A robot's lower arm has a round access opening at its upper end, through which twelve joint screws are tightened. This part closes it and comes off for service.

- Opening: 248 mm across, in a flat round face 298 mm across
- Threads in that face: three M4 on a 274 mm circle, at 80°, 200° and 320°
- No pressure and no structural load; it keeps out dust and dripping oil, and must bear a hand leaning on it
- No screw head may stand proud, as a cable conduit moves nearby
- The conduit's clamp plate reaches up to 45 mm in over the cover's lower edge, 4 mm above the arm's round face; for service its two screws are undone and it is moved aside first
- 1,000 a year

With no load but a hand, sheet is enough: a laser-cut disc of DC01, 3 mm thick.

It is 298 mm across, like the face it sits on, so no rim overhangs to catch the conduit. That leaves a 25 mm wide land all round the opening, with the screws on it.

The screws are countersunk to keep the outside smooth. An M4 head needs a 9 mm countersink, which goes (9 − 4.5) / 2 = 2.2 mm deep. The 3 mm sheet holds that with a short straight hole left below; a 2 mm sheet would not. Under the clamp plate 3 mm leaves 1 mm of air; a 4 mm sheet would leave none.

CAD program (build123d, mm):

```python
"""Elbow cover."""

import math
from typing import NamedTuple
from build123d import *

class Bolts(NamedTuple):
    """Screws on the joint face `at`, whose z points to the heads; these bear grip above it, sunk in counterbores."""
    name: str
    at: Location
    points: list
    size: int
    length: int
    grip: float
    sunk: float = 0
    norm: str = "ISO4762"
    washer: tuple = (0, 0, 0)  # bore, outside, thickness

    @property
    def head(self):
        return self.grip + self.washer[2]


class Holes(NamedTuple):
    """Like holes that go down from their mouths; counterbores (diameter, depth) rise from there."""
    mouths: list
    d: float
    depth: float
    blind: bool = False
    tap: int = 0
    tap_depth: float = 0
    counterbore: tuple = ()
    countersink: float = 0
    reamed: bool = False


AXES = {"+x": (1, 0, 0), "-x": (-1, 0, 0), "+y": (0, 1, 0), "-y": (0, -1, 0), "+z": (0, 0, 1), "-z": (0, 0, -1)}


def way(axis, x=0, y=0, z=0):
    """A frame at (x, y, z) whose own z points along the axis."""
    return Plane((x, y, z), AXES["+y" if "x" in axis else "+x"], AXES[axis]).location


def polar(radius, angle, x=0, y=0):
    return x + radius * math.cos(math.radians(angle)), y + radius * math.sin(math.radians(angle))


def circle_of(count, diameter, first=0):
    return [polar(diameter / 2, first + k * 360 / count) for k in range(count)]


def corners(*points):
    """Each point, mirrored into all four quarters."""
    return [(sx * x, sy * y) for x, y in points for sx, sy in ((1, 1), (-1, 1), (-1, -1), (1, -1))]


CLEARANCE = {3: 3.4, 4: 4.5, 5: 5.5, 6: 6.6, 8: 9, 10: 11, 12: 13.5, 16: 17.5, 20: 24}
HEAD = {3: 5.5, 4: 7, 5: 8.5, 6: 10, 8: 13, 10: 16, 12: 18, 16: 24, 20: 30}  # ISO 4762
SUNK_HEAD = 2.24  # ISO 10642, in diameters
PEDESTAL_H, SHOULDER_OUT, SHOULDER_UP = 660, 312, 670
ARM_L = 1075
FOOT = Pos(0, 0, PEDESTAL_H)
SHOULDER = FOOT * Pos(-SHOULDER_OUT, 0, SHOULDER_UP)
ELBOW = SHOULDER * Pos(0, 0, ARM_L)
J2_FACE, J3_FACE = -45, -170  # the carriers' faces, across the arm
PAD_H = 3
ARM_FACE = -288
COVER_SHEET = 3
Hub = NamedTuple("Hub", [(size, float) for size in "z inner outer boss cover recess".split()])
LOW_HUB, TOP_HUB = Hub(0, J2_FACE, -205, 284, 318, 276), Hub(ARM_L, J3_FACE, ARM_FACE - PAD_H, 244, 298, 248)
ARM_COVER_AT = (-66, 568)
LOW_COVER_BOLTS = Bolts("Shoulder cover screw", SHOULDER * way("-y", y=LOW_HUB.outer), [polar(148, a) for a in (30, 150, 270)], 4, 12,
                        COVER_SHEET, norm="ISO10642")
TOP_COVER_BOLTS = Bolts("Elbow cover screw", ELBOW * way("-y", y=TOP_HUB.outer), circle_of(3, 274, 80), 4, 12, COVER_SHEET, norm="ISO10642")
ARM_COVER_BOLTS = Bolts("Arm cover screw", SHOULDER * way("-y", ARM_COVER_AT[0], ARM_FACE, ARM_COVER_AT[1]), corners((62, 122)), 6, 12,
                        COVER_SHEET, norm="ISO7380")
HERE = Location()
CUT = Mode.SUBTRACT


def outline(rounds, inset=0):
    """Tangents and arcs, anticlockwise round (x, y, radius): a negative radius is hollow, none is a corner."""
    rounds = [(x, y, (r[0] if r else 0)) for x, y, *r in rounds]
    rounds = [(x, y, r - inset if r else 0) for x, y, r in rounds]
    normals = [math.degrees(math.atan2(b[1] - a[1], b[0] - a[0]) + math.asin((a[2] - b[2]) / math.dist(a[:2], b[:2]))) - 90
               for a, b in zip(rounds, rounds[1:] + rounds[:1])]
    rim = []
    for k, (x, y, r) in enumerate(rounds):
        next_x, next_y, next_r = rounds[(k + 1) % len(rounds)]
        if r:
            swept = (normals[k] - normals[k - 1]) % math.copysign(360, r)
            rim.append(Edge.make_three_point_arc(*(polar(r, normals[k - 1] + share * swept, x, y) for share in (0, 0.5, 1))))
        rim.append(Edge.make_line(polar(r, normals[k], x, y), polar(next_r, normals[k], next_x, next_y)))
    with BuildSketch() as sketch:
        make_face(rim)
    return sketch.sketch


def discs(diameter, *points):
    with BuildSketch() as sketch:
        with Locations(*(points or [(0, 0)])):
            Circle(diameter / 2)
    return sketch.sketch


def pad(sketch, start, end, at=HERE, mode=Mode.ADD, taper=0):
    """A sketch, extruded from start to end along the z of a frame."""
    extrude(at * Pos(0, 0, start) * sketch, abs(end - start), dir=at.z_axis.direction * math.copysign(1, end - start), taper=taper,
            mode=mode)


def spin(points, at=HERE, mode=Mode.ADD):
    """A section of (radius, z), revolved about the z of a frame."""
    revolve(at * Plane.XZ.location * outline(points), at.z_axis, mode=mode)


def spots(bolts, place=HERE, up=0):
    """A frame at each screw, as the piece at that place sees it."""
    return [place.inverse() * bolts.at * Pos(x, y, up) for x, y in bolts.points]


def clear(bolts, place, spot_face=0):
    """The holes of the piece that the screws pass through."""
    return Holes(spots(bolts, place, bolts.grip), CLEARANCE[bolts.size], bolts.grip,
                 countersink=SUNK_HEAD * bolts.size * (bolts.norm == "ISO10642"),
                 counterbore=(spot_face or HEAD[bolts.size] + 2, bolts.sunk) if bolts.sunk else ())


def drill(*sets):
    cutters = []
    for holes in sets:
        r = holes.d / 2
        section = [(0, -holes.depth - holes.blind * r * math.tan(math.radians(31))), (r, -holes.depth)]
        if holes.tap:
            section += [(r, -holes.tap_depth)] * (holes.tap_depth < holes.depth) + [(holes.tap / 2, -holes.tap_depth), (holes.tap / 2, 0),
                                                                                    (0, 0)]
        elif holes.countersink:
            section += [(r, r - holes.countersink / 2), (holes.countersink / 2, 0), (0, 0)]
        elif holes.counterbore:
            section += [(r, 0), (holes.counterbore[0] / 2, 0), (holes.counterbore[0] / 2, holes.counterbore[1]), (0, holes.counterbore[1])]
        else:
            section += [(r, 0), (0, 0)]
        with BuildPart() as cutter:
            spin(section)
        cutters += [at * cutter.part for at in holes.mouths]
    if cutters:
        add(cutters, mode=CUT)


def plate(sketch, thickness, *holes):
    """A flat piece with its holes."""
    with BuildPart() as piece:
        pad(sketch, 0, thickness)
        drill(*holes)
    return piece.part


SHOULDER_COVER_HOLES, ELBOW_COVER_HOLES, ARM_COVER_HOLES = ([clear(bolts, bolts.at)]
                                                            for bolts in (LOW_COVER_BOLTS, TOP_COVER_BOLTS, ARM_COVER_BOLTS))

result = plate(discs(TOP_HUB.cover), COVER_SHEET, *ELBOW_COVER_HOLES)
```
